Two brass ears, 14 mm over their outer faces and 6.4 mm apart, carry the hinge of a hand-squeezed welding clamp; one ear has a 6 mm hole, the other a 4 mm hole. The pin joins them through a hub 6 mm wide with a 6 mm bore, which must swing freely through 10° for 50,000 strokes and loads the pin with up to 1.6 kN at its middle. A plastic housing slides over the hinge afterwards and leaves 9.8 mm on each side of the centre plane. The pin is fitted once, for good, at 100,000 a year.

A plain rivet closed over both ears would draw them together and pinch the hub. So this is a shoulder rivet. Its 5.9 mm shank passes the first ear and the hub, and its shoulder stops against the inside of the second ear. Only the 4 mm stem goes through that ear and is riveted over, to a tail 6 mm wide and 1.3 mm high. The clamping stays within one ear, and the 8 mm head keeps 0.2 mm off the other.

Half the load crosses the stem: 800 N / 12.6 mm² = 64 MPa in shear, which soft steel bears. The steel has to be soft to rivet, so I take C10C, cold headed from wire and zinc-plated. Head and tail reach 9.0 and 8.3 mm from the centre, inside the housing.

CAD program (CadQuery, mm):

```python
"""Pivot pin. As riveted."""

import cadquery as cq

PIN_D = 5.9
STEM_D = 4
PIN_HEAD_D, PIN_HEAD_H, PIN_HEAD_R, PIN_HEAD_GAP, PIN_TAIL_D, PIN_TAIL_H = 8, 1.8, 1.5, 0.2, 6, 1.3
PIN_TAIL_R = 1
EAR_HALF = 7
EAR_GAP = 6.4

neck, shoulder, tail = -EAR_HALF - PIN_HEAD_GAP, EAR_GAP / 2, EAR_HALF + PIN_TAIL_H

result = (
    cq.Workplane("XZ")
    # head
    .moveTo(0, neck - PIN_HEAD_H)
    .lineTo(PIN_HEAD_D / 2 - PIN_HEAD_R, neck - PIN_HEAD_H)
    .tangentArcPoint((PIN_HEAD_D / 2, neck - PIN_HEAD_H + PIN_HEAD_R), relative=False)
    .lineTo(PIN_HEAD_D / 2, neck)
    # shank
    .lineTo(PIN_D / 2, neck)
    .lineTo(PIN_D / 2, shoulder)
    .lineTo(STEM_D / 2, shoulder)
    .lineTo(STEM_D / 2, EAR_HALF)
    # tail
    .lineTo(PIN_TAIL_D / 2, EAR_HALF)
    .lineTo(PIN_TAIL_D / 2, tail - PIN_TAIL_R)
    .tangentArcPoint((PIN_TAIL_D / 2 - PIN_TAIL_R, tail), relative=False)
    .lineTo(0, tail)
    .close()
    .revolve(360, (0, 0, 0), (0, 1, 0))
)
```
